Two straps hold down the 35 kg battery of a tracked carrier. Heights are from the steel bars they are screwed to, widths from the vehicle's centreline, in mm. The battery is 280 wide and its top is at 250. Foam 6 mm thick goes between strap and battery and should end up squeezed to 4 mm. The bars have M6 threads at ±158. The strap is lowered from above between rails at ±174, and must fit in the 172 mm between the battery's two handles, along with its twin. A jolt may throw the battery upward with its own weight, 343 N, shared by both straps. The bay is damp at times, and the battery has to come out for service. That makes 100 straps a year.

The strap is a hat shape bent from flat bar, 30 × 3 mm, in S235. Bar comes at the finished width, so only length, four bends and two holes remain. Zinc plating suits the damp.

Inside, it is 284 mm wide, 2 mm more than the battery on each side, so it drops over without scraping. The inside height is 254 mm: that leaves the foam exactly 4 mm, and its spring takes up differences between batteries when the feet are screwed flat.

Each strap takes 172 N in the jolt. Taken as a beam with free ends, its top sees 172 × 284 / 8 = 6.1 N m, or 136 MPa, against a yield of 235.

The feet end at ±170, 4 mm inside the rails. Their 6.6 mm holes at ±158 stand far enough from the legs for the screw heads to sit on flat metal.

The part in FreeCAD (millimetres):

```python
"""Battery strap."""

import math
import FreeCAD as App
import Part
from FreeCAD import Vector

SIDES = (1, -1)  # left, right
CLEAR = {3: 3.4, 4: 4.5, 5: 5.5, 6: 6.6, 8: 9, 10: 11, 12: 13.5, 16: 17.5}  # ISO 273 medium
BELLY_T = 3
FLOOR_Z = 78
FLOOR_TOP = FLOOR_Z + BELLY_T
AXLE_TUBE = 38
BEARER_TOP = FLOOR_TOP + AXLE_TUBE
BATTERY = (280, 330, 245)
TRAY_T = 2
PAD_T = 3
BATTERY_Z = BEARER_TOP + TRAY_T + PAD_T
STRAP_W, STRAP_T, STRAP_SCREW_X, STRAP_FOOT_X = 30, 3, 158, 170
FOAM_FITTED = 4
STRAP_LEG_X, STRAP_H = BATTERY[0] / 2 + 2, BATTERY_Z + BATTERY[2] + FOAM_FITTED - BEARER_TOP  # inside


def outline(points):
    """A polygon with square corners in the XZ plane; a third number rounds that corner."""
    corners = []
    for before, point, after in zip(points[-1:] + points[:-1], points, points[1:] + points[:1]):
        r = point[2] if len(point) == 3 else 0
        corner = Vector(point[0], 0, point[1])
        u = (Vector(before[0], 0, before[1]) - corner).normalize() * r
        v = (Vector(after[0], 0, after[1]) - corner).normalize() * r
        middle = corner + (u + v) * (1 - math.sqrt(0.5))
        corners.append((r, corner + u, middle, corner + v))
    edges = []
    for (r, start, middle, end), following in zip(corners, corners[1:] + corners[:1]):
        if r:
            edges.append(Part.Arc(start, middle, end).toShape())
        edges.append(Part.LineSegment(end, following[1]).toShape())
    return Part.Face(Part.Wire(edges))


leg, top, t = STRAP_LEG_X, STRAP_H, STRAP_T

# Section of the sheet, bent at an inside radius of one thickness
section = outline([
    (-STRAP_FOOT_X, 0),
    (-leg, 0, 2 * t),
    (-leg, top, t),
    (leg, top, t),
    (leg, 0, 2 * t),
    (STRAP_FOOT_X, 0),
    (STRAP_FOOT_X, t),
    (leg + t, t, t),
    (leg + t, top + t, 2 * t),
    (-leg - t, top + t, 2 * t),
    (-leg - t, t, t),
    (-STRAP_FOOT_X, t),
])
strap = section.translated(Vector(0, -STRAP_W / 2, 0)).extrude(Vector(0, STRAP_W, 0))
for side in SIDES:
    strap = strap.cut(Part.makeCylinder(CLEAR[6] / 2, t + 2, Vector(side * STRAP_SCREW_X, 0, -1)))

result = strap
Part.show(result)
```
